A 9 mm toothed belt must not wander off a steering pulley of 94.3 mm diameter and 13 mm face, so each side of the pulley needs a guide; that makes six a year. The pulley has sixteen M3 threads on an 84 mm circle and a 74 mm boss on its upper side, while on the lower side the corners of a fork reach out to 36.8 mm from the axis, level with the guide; the belt's back runs at 48.9 mm radius, and a motor plate comes as near as 72 mm. The belt's edge pushes with roughly 10 N, indoors and dry.

With such a small side force, a flat ring is enough, and the same ring can serve both sides. The 75 mm bore clears the boss above by 0.5 mm all round and the fork's corners below by 0.7 mm.

The outside is 109 mm. It stands 5.6 mm higher than the belt's back, so the belt cannot climb over, and stays well clear of the motor plate.

I cut it from 2 mm clear acrylic by laser: outline, bore and sixteen 3.4 mm holes in one go, with no tooling. Through clear rings one can see whether the belt sits in its grooves. Acrylic cracks when liquid thread lock touches it, so the screws need a dry nylon patch.

The part in FreeCAD (millimetres):

```python
"""Belt flange."""

import math
import FreeCAD as App
import Part
from FreeCAD import Vector

CLEAR = {2.5: 2.9, 3: 3.4, 4: 4.5, 5: 5.5, 6: 6.6, 8: 9}  # clearance holes
FLANGE_D, FLANGE_BORE, FLANGE_T, FLANGE_SCREW_R, FLANGE_SCREWS = 109, 75, 2, 42, 16


def polar(r, angle):
    return r * math.cos(math.radians(angle)), r * math.sin(math.radians(angle))


def ring_of(r, count, start=0):
    return [polar(r, start + 360 * k / count) for k in range(count)]


FLANGE_HOLES = ring_of(FLANGE_SCREW_R, FLANGE_SCREWS)

flange = Part.makeCylinder(FLANGE_D / 2, FLANGE_T)
cuts = [Part.makeCylinder(FLANGE_BORE / 2, FLANGE_T + 2, Vector(0, 0, -1))]
for x, y in FLANGE_HOLES:
    cuts.append(Part.makeCylinder(CLEAR[3] / 2, FLANGE_T + 2, Vector(x, y, -1)))
flange = flange.cut(cuts)

result = flange
Part.show(result)
```
